The condenser is a block of fins laced with eight copper hairpins, and it needs a support at each end that stands on the cabinet floor. Measure from the floor, the block's centre line and the support's face against the fins.

- Tubes: 6.35 mm across, expanded after lacing. Two columns, 12.5 mm each side of centre; eight rows, 25 mm apart, the lowest at 33 mm. A hairpin's two legs share a row, and their spacing scatters by a few tenths.
- Fins: 50 mm wide, starting 20.5 mm above the floor.
- Floor: two 4.5 mm holes, 18 mm each side of centre and 13 mm in under the fins, for 4.2 mm tapping screws from below.
- A leg's M6 nut, 10 mm across flats on a stud 8.5 mm high, sits on the centre line, 5 mm outside the face at one end.

The condenser weighs about 0.8 kg. The cabinet is dry. We need 6,000 a year.

The load is only about 4 N a plate, so the tube pattern and the floor decide the shape. I use 1.5 mm galvanised steel, laser cut and folded once, 54 mm wide and 220.5 mm high.

One column of 6.5 mm round holes locates one leg of each hairpin. The other leg gets a slot 7.5 mm long and 6.5 mm high, so a hairpin that is up to half a millimetre out of pitch still goes in. At least 9 mm of steel stays between any tube hole and the plate's edge.

The foot turns in under the fins, where there is 20.5 mm of height, and takes the tapping screws in two 3.2 mm holes. A notch 16 mm wide and 12 mm high clears the leg's nut. It runs on through the foot and leaves two tabs, each with its own screw. Only one end has the nut, but the same plate then serves both.

The model, in CadQuery:

```python
"""End plate. Each hairpin has a round hole for one leg and a slot for the other."""

import cadquery as cq

STEEL_T = 1.5
PILOT_D = 3.2
BASE_Z = 8
FLOOR_Z = BASE_Z + STEEL_T
COIL_D = 6.35
FIN_Z = 130
TUBE_PITCH = 25
LEVELS = 8
FIN_W = 2 * TUBE_PITCH
FIN_H = LEVELS * TUBE_PITCH
FIN_BORE = COIL_D + 0.15  # the hairpins are laced loosely through collars and end plates, then expanded
PLATE_SLOT = FIN_BORE + 1  # takes up the scatter in a hairpin's pitch
TUBE_HOLES = [(side * TUBE_PITCH / 2, (level - (LEVELS - 1) / 2) * TUBE_PITCH) for level in range(LEVELS) for side in (-1, 1)]
END_PLATE_HOLES = [(x, FIN_Z - FLOOR_Z + z) for x, z in TUBE_HOLES]
FOOT_L = 22
FOOT_HOLE = 13
FOOT_PITCH = 36


def both(x, y):
    return [(-x, y), (x, y)]


def angle(width, height, foot_pitch, t=STEEL_T):
    """An upright sheet against y = 0, with a foot toward +y that takes two tapping screws."""
    # the inside radius of the fold is one thickness
    sheet = (
        cq.Workplane("YZ")
        .moveTo(-t, height)
        .lineTo(-t, 2 * t)
        .tangentArcPoint((t, 0), relative=False)
        .lineTo(FOOT_L, 0)
        .lineTo(FOOT_L, t)
        .lineTo(t, t)
        .tangentArcPoint((0, 2 * t), relative=False)
        .lineTo(0, height)
        .close()
        .extrude(width / 2, both=True)
    )
    screws = cq.Workplane("XY").pushPoints(both(foot_pitch / 2, FOOT_HOLE)).circle(PILOT_D / 2).extrude(t)
    return sheet.cut(screws)


round_holes = cq.Workplane("XZ").pushPoints(END_PLATE_HOLES[::2]).circle(FIN_BORE / 2).extrude(STEEL_T)
slots = cq.Workplane("XZ").pushPoints(END_PLATE_HOLES[1::2]).slot2D(PLATE_SLOT, FIN_BORE).extrude(STEEL_T)

plate = (
    angle(FIN_W + 4, FIN_Z + FIN_H / 2 - FLOOR_Z, FOOT_PITCH)
    .cut(round_holes)
    .cut(slots)
    .cut(cq.Workplane("XY").box(16, 2 * FOOT_L, 24))  # room for a leg's nut
)

result = plate
```
